Two small pressure tanks feed glue to a bench machine. Each needs a lid that comes off without loose screws, for refilling. That makes 400 lids a year.

The shell is a steel tube, 140 outside and 132 inside, with a flat rim. Three M8 swing bolts are hinged on it, 83 from the axis and 120 degrees apart. They swing outwards and carry 24 mm washers and eye nuts 40 across. A rubber ring, 125 x 143.5 and 3 thick, seals the rim.

The lid carries four fittings with G1/4 threads: the glue outlet in the middle, and a regulator, a vent and a relief valve, clear of the eye nuts. Under the outlet hangs an 18 mm dip tube, which is welded on.

The relief valve opens at 7 bar. The lid gets painted, and glue may drip on it.

At 7 bar, counted to the rim's outside, the lid lifts with 0.7 x 15,400 = 10.8 kN, or 3.6 kN a bolt.

Mild steel plate, 10 mm thick, is laser-cut, which gives disc, ears and slots in one step; it also welds to the dip tube. Pressure lifts it off the rim, so the bolts hold it. As a disc simply supported on their circle, with the pressure counted that far out, it sees 1.24 x 0.7 x (83 / 10)² = 60 MPa in the middle, and about twice that, 120 MPa, at the outlet's hole. Mild steel yields at about 235 MPa.

Three ears, 30 mm wide, have open slots of 10 mm, whose round ends are centred on the bolts' circle. A nut is loosened, and its bolt swings out.

A groove from 126 to 144 mm, 3.5 deep, is milled for the gasket, so pressure cannot push it outwards. It leaves 6.5 mm of plate near the rim, where the bolts bend the lid most; a pressure test of each tank has to confirm that section.

The three outer ports are 51 mm from the axis, each midway between two bolts.

The model, in FreeCAD:

```python
"""Tank lid."""

import math
import FreeCAD as App
import Part
from FreeCAD import Vector

UP = Vector(0, 0, 1)
G14 = 13.16
LID_T = 10
LID_D = 156
EAR_R = 97
EAR_WIDTH = 30
PORT_R = 51
GROOVE_D = (126, 144)
GROOVE_DEPTH = 3.5
BOLT_R = 83


def polar(shape):
    return [shape.rotated(Vector(0, 0, 0), UP, a) for a in (0, 120, 240)]


def upright_edges(shape, r_min, r_max):
    """Edges through the thickness of the lid, between two distances from its axis."""
    edges = []
    for e in shape.Edges:
        c = e.CenterOfMass
        if abs(c.z - LID_T / 2) < 0.01 and r_min < math.hypot(c.x, c.y) < r_max:
            edges.append(e)
    return edges


def lid_ports():
    """Regulator, vent and relief valve, each between two bolts, and the outlet in the middle."""
    return [(PORT_R * math.cos(a), PORT_R * math.sin(a)) for a in map(math.radians, (-60, 60, 180))] + [(0, 0)]


ear = Part.makeBox(30, EAR_WIDTH, LID_T, Vector(EAR_R - 30, -EAR_WIDTH / 2, 0))
lid = Part.makeCylinder(LID_D / 2, LID_T).multiFuse(polar(ear)).removeSplitter()
lid = lid.makeFillet(5, upright_edges(lid, EAR_R, EAR_R + 5))
lid = lid.makeFillet(15, upright_edges(lid, LID_D / 2 - 1, LID_D / 2 + 1))

slot = Part.makeCylinder(5, LID_T, Vector(BOLT_R, 0, 0))
slot = slot.fuse(Part.makeBox(30, 10, LID_T, Vector(BOLT_R, -5, 0))).removeSplitter()
groove = Part.makeCylinder(GROOVE_D[1] / 2, GROOVE_DEPTH).cut(Part.makeCylinder(GROOVE_D[0] / 2, GROOVE_DEPTH))
ports = [Part.makeCylinder(G14 / 2, LID_T, Vector(x, y, 0)) for x, y in lid_ports()]

result = lid.cut(polar(slot) + [groove] + ports).removeSplitter()
Part.show(result)
```
